An installer sets a motor relay by turning a pointer to the motor's current. Design the piece that is turned and read. Heights are from the relay lid's top face, angles from the middle of the scale.

- It is bonded to a round spindle, 5.9 diameter, which ends 3.3 above the lid. Calibration leaves the spindle at any angle, and the pointer must still go on at the right mark.
- It must clear the lid by 0.3.
- Scale marks run from 8 to 11 from the axis, spread over ±75°.
- Two pegs on the lid, 3.4 diameter and 2.5 high, stand 7.2 from the axis at ±97°. They must stop the pointer at the outermost marks.
- Turned with a flat screwdriver against light friction.
- Room temperature inside the box up to 70 °C; 20,000 a year.

Because the spindle may stand at any angle, the socket is plain and round: 6 mm across and 3 mm deep, leaving a thin gap for adhesive. A flat or a key would spoil the calibration. The piece is moulded in glass-filled PBT.

The pointer doubles as the stop. It is 2 mm wide and 2 mm thick, and starts 0.3 mm above the lid, so its whole thickness meets the 2.5 mm high pegs. Half its width plus a peg's radius is 2.7 mm. At 7.2 mm from the axis that is 22°, so it stops at 97 - 22 = 75°, on the last mark. It ends 7.9 mm out, just short of the marks, and hides none of them.

The head is 10 mm across and 5.5 mm high. A 7 × 1.2 mm screwdriver slot, in line with the pointer, is 1.4 mm deep and leaves 1.1 mm of material over the socket.

The part in CadQuery (millimetres):

```python
"""Current dial. Bonded over the spindle once that is calibrated, pointing at the mark of the current used for it.
z = 0 is the dial's underside, 0.3 above the lid's top face."""

import cadquery as cq

DRAFT = 0.5
DIAL_D = 6
DIAL_STOP_R = 7.2
DIAL_SOCKET = 3

top = DIAL_SOCKET + 2.5

body = cq.Workplane("XY").circle((DIAL_D + 4) / 2).extrude(top, taper=DRAFT)
pointer = cq.Workplane("XY").box(2, DIAL_STOP_R + 0.7, 2, centered=(True, False, False))  # pointer and stop
socket = cq.Workplane("XY").circle(DIAL_D / 2).extrude(DIAL_SOCKET, taper=DRAFT)
slot = cq.Workplane("XY", origin=(0, 0, top)).rect(1.2, 7).extrude(-1.4)

result = body.union(pointer).cut(socket).cut(slot)
```
